The air unit on top of a clean-air cabinet is a square hood with a fan hanging inside it. This part closes the hood, carries the fan and lets room air in.

- Datum: the hood's centre, on its upper rim. The hood is 1,184 mm square outside.
- Its rim holds twelve M4 nuts, three a side, at −400, 0 and 400 mm along the side and 16 mm in from the edge.
- The fan weighs 7.5 kg and is 150 mm deep. It is held by four M6 threads on a 380 mm circle, at 45° to the sides. Its inlet is 310 mm across, and its wheel starts 48 mm below the datum.
- There is 220 mm of free depth under the rim.
- It draws 0.5 m³/s. Fingers must not reach the wheel.
- Ten a year.

A single flat sheet of 304, 2 mm thick, does all three jobs. Everything on it is an outline or a hole, so laser cutting finishes it without folds or tools.

The inlet is cut straight into the sheet, so no separate finger guard is needed. It has 21 slots, 8 mm wide at 14 mm pitch, whose lengths fill a 310 mm circle over the fan's mouth. The 6 mm bars between them keep fingers well short of a wheel 48 mm below. The slots leave about 0.042 m² open, so the air passes at 0.5 / 0.042 = 12 m/s. That costs some fan pressure and is the price of the narrow slots.

The holes are 4.5 mm for the rim's screws and 6.6 mm for the fan's. A flat sheet of this span may sag by 10 to 20 mm under the fan and its own weight, but there are 70 mm of room beneath the fan.

The model, in build123d:

```python
"""Hood lid."""

import math
from build123d import *

X, Y, Z = Vector(1, 0, 0), Vector(0, 1, 0), Vector(0, 0, 1)
CUT = Mode.SUBTRACT
CLEAR = {2.5: 2.9, 3: 3.4, 4: 4.5, 5: 5.5, 6: 6.6, 8: 9, 10: 11}  # ISO 273 clearance holes


def at(x, y, z, axis=Z, across=None):
    """A place whose own z runs along axis."""
    axis = Vector(axis).normalized()
    return Location(Plane((x, y, z), x_dir=across or (Y if abs(axis.X) > 0.9 else X - axis * axis.X), z_dir=axis))


def circle_of(d, n, z=0, start=0, axis=Z):
    """n places on a bolt circle."""
    turns = [math.radians(start + 360 * k / n) for k in range(n)]
    return [at(d / 2 * math.cos(t), d / 2 * math.sin(t), z, axis) for t in turns]


HALF = 592
WALLS = {side: Rot(0, 0, turn) * Pos(0, -HALF) for side, turn in (("front", 0), ("right", 90), ("rear", 180), ("left", 270))}  # x along each, y inward
HOOD_T = 2
HOOD_SCREWS = (-400, 0, 400)
FAN_PCD = 380


def round_holes(points, d):
    with Locations(*points):
        Circle(d / 2, mode=CUT)


HOOD_SCREW_IN = 16
LID_HOLES = [wall * Pos(s, HOOD_SCREW_IN) for wall in WALLS.values() for s in HOOD_SCREWS]

with BuildPart() as lid:
    with BuildSketch():
        RectangleRounded(2 * HALF, 2 * HALF, 3)
        round_holes(LID_HOLES, CLEAR[4])
        round_holes(circle_of(FAN_PCD, 4, start=45), CLEAR[6])
        for y in range(-140, 141, 14):  # the fan's inlet
            with Locations((0, y)):
                SlotOverall(2 * round(math.sqrt(155**2 - y**2)), 8, mode=CUT)
    extrude(amount=HOOD_T)

result = lid.part
```
